Four ultrasonic transducers look straight back through a robot's rear skin. Each is 16 in diameter and 19 long, with its face 0.5 below the skin's outside. They sit at x ±62 and ±90 from the middle, 410 above the floor, in 16.2 mm holes.

The skin is 3 mm thick and curved: across its width it falls forward by 22 mm at x 180, growing with the square of x. It also slopes slightly with height. Each transducer slides into a silicone sleeve, 6 long, 15.6 inside and 18.2 outside, which must grip it without passing on vibration. Leads leave from the inner end.

Hold and aim all four. A technician should be able to change one from outside, pushing it out from behind. About 65 mm is free behind the skin. There are 100 robots a year, and the only load is the push of a thumb.

The skin is curved, but the four beams must be parallel, so the aim has to come from the seat. I put four cups on one web and let their front faces follow the skin's inside, with 0.1 mm for adhesive. Printing in PA12 makes those four different faces at no extra cost. A machined block would need surface milling.

Each cup is 22 mm outside and 18 inside, so the silicone sleeve is held and the transducer never touches the 2 mm wall. The sleeve is too wide for the skin's 16.2 mm hole, so it goes into the cup before the seat is bonded on, and stays there when a transducer is changed. The floor lies 19 mm behind the transducer's face and sets its depth. A 13 mm hole through the floor lets the leads out and a rod in, and still leaves a 1.5 mm ledge under the transducer's edge.

The web, 12 mm high and 4 thick, keeps the cups in line while the adhesive sets. The cups end 18.5 mm behind the skin, and the straight web lies up to 23 mm behind it in the middle, well inside the free space.

CAD program (FreeCAD, mm):

```python
"""Rear sonar seat."""

import math
import FreeCAD as App
import Part
from FreeCAD import Vector

SPINE = [(-218, 110), (-206, 341), (-187, 531), (-146, 720), (-86, 941), (-47, 1112), (-26, 1192), (8, 1255), (64, 1293), (125, 1302),
         (186, 1288), (232, 1244), (250, 1170), (245, 1050), (226, 780), (208, 480), (188, 110)]
CROWN, CROWN_AT = 22, 180  # the skin curves inward so far at that x
SHELL = 3
GLUE = 0.1
SONAR_X, SONAR_D = (62, 90), 16
REAR_SONAR_Z = 410
SONAR_L = 19
SLEEVE_BORE = 18
SONAR_CUP = 22
SONAR_SINK = 0.5
X, Y = Vector(1, 0, 0), Vector(0, 1, 0)


def posts(points, way, d, length):
    """Cylinders that start at the points and run that way."""
    return [Part.makeCylinder(d / 2, length, p, way) for p in points]


def stations(count=56):
    """Points at even steps along the spine, each with its inward normal."""
    curve = Part.BSplineCurve()
    curve.interpolate([Vector(0, y, z) for y, z in SPINE])
    line = curve.toShape()
    steps = [line.getParameterByLength(line.Length * k / count) for k in range(count + 1)]
    return [(line.valueAt(t), line.tangentAt(t).cross(X)) for t in steps]


def ring(spot):
    """A closed outline round the torso's side profile; spot turns a station into a point."""
    points = [spot(p, n) for p, n in stations()]
    curve = Part.BSplineCurve()
    curve.interpolate(Points=points, Parameters=[float(k) for k in range(len(points))])
    return Part.Wire([curve.toShape(), Part.LineSegment(points[-1], points[0]).toShape()])


def crown(x):
    return CROWN * (x / CROWN_AT) ** 2


def belt(under=0.0):
    """The crowned body whose front, top and back are the white shells, that far under their outside."""
    def depth(x):
        return crown(x) + under * math.hypot(1, 2 * CROWN * x / CROWN_AT ** 2)

    return Part.makeLoft([ring(lambda p, n: p + n * depth(x) + X * x) for x in (-200, 0, 200)], True)


def at_height(line, z):
    a, b = next((a, b) for a, b in zip(line, line[1:]) if b.z >= z)
    return a + (b - a) * ((z - a.z) / (b.z - a.z))


def on_face(x, z):
    """The point of the white shell's outside at the rear."""
    return at_height([p + n * crown(x) + X * x for p, n in reversed(stations(400))], z)


def shell_sonars():
    """The transducers' places in the rear shell."""
    return [on_face(s * x, REAR_SONAR_Z) - Y * SONAR_SINK for s in (1, -1) for x in SONAR_X]


def sonar_seat(places, room):
    """Cups on a web, bonded behind a shell. They aim the transducers, which are pushed in from outside against their floors, and pushed out again from behind"""
    way, depth = Vector(0, -1, 0), SONAR_L + 2
    fronts, floors = ([place + way * z for place in places] for z in (-6, SONAR_L - 1))
    ends = min(floors, key=lambda p: p.x), max(floors, key=lambda p: p.x)
    cups = posts(fronts, way, SONAR_CUP, depth + 6)
    web = Part.makeBox(ends[1].x - ends[0].x, 4, 12, ends[0] - Vector(0, 2, 6))
    seat = web.multiFuse(cups).removeSplitter().common(room)
    seat = seat.cut(posts(fronts, way, SLEEVE_BORE, SONAR_L + 6))
    seat = seat.cut(posts(fronts, way, SONAR_D - 3, depth + 16))
    return seat.removeSplitter()


result = sonar_seat(shell_sonars(), belt(SHELL + GLUE))
Part.show(result)
```
